In a drone's outrunner motor, a ring carries the magnets round the outside of the stator and closes the magnetic circuit behind them.

- Heights are from the motor's mounting face.
- Above, it joins an aluminium cap with a 16.52 mm spigot, a shoulder at z = 8.9 and a rim 17.8 mm across.
- Inside, twelve 0.11 g magnets are bonded, from z = 3.5 to 8.1; together they measure 16.46 mm across.
- Below, the fixed base is 13 mm across and ends at z = 2.2; the arm's face is at z = 0.
- It spins at up to 58,800 rpm, without load on a full 16.8 V pack, and passes on 33 mN m at peak.
- Dry outdoor air.
- 12,000 a year.

The ring has to conduct magnetic flux, which rules out aluminium; mild steel does it well. It is turned and bored from tube in one chucking, so the wall stays even and the rotor runs true, then blackened against rust.

The 16.5 mm bore is a light press on the cap's spigot and leaves the magnets a thin film of adhesive. A 0.3 mm bevel at the upper edge starts the press. The outside is flush with the cap's rim, which makes the wall 0.65 mm.

Speed is the main load in use. At 58,800 rpm each magnet pushes outward with 32 N, which puts 17 MPa of hoop stress in the wall; the ring's own mass adds 22 MPa. The press stresses the upper end more: 0.02 mm on 16.5 mm would make 255 MPa if the aluminium spigot did not give. S235 yields at 235 MPa, so speed leaves a wide margin, but the press may bring the upper end close to yield. That stretch ends at about 0.1%, which mild steel takes without cracking. The ring runs down to z = 3.2, which covers the magnets' lower ends by 0.3 mm and still clears the base by 1 mm.

The model, in build123d:

```python
"""Rotor ring."""

from build123d import *

LEAD_IN = 0.3
BELL_D = 17.8
RING_BORE, RING_Z, CAP_Z = 16.5, 3.2, 8.9


def revolved(profile):
    """A solid of revolution about z from (radius, z) corners."""
    with BuildPart(mode=Mode.PRIVATE) as solid:
        with BuildSketch(Plane.XZ):
            Polygon(*profile, align=None)
        revolve(axis=Axis.Z)
    return solid.part


with BuildPart() as ring:
    add(revolved([(RING_BORE / 2, RING_Z), (BELL_D / 2, RING_Z), (BELL_D / 2, CAP_Z), (RING_BORE / 2 + LEAD_IN, CAP_Z), (RING_BORE / 2, CAP_Z - LEAD_IN)]))

result = ring.part
```
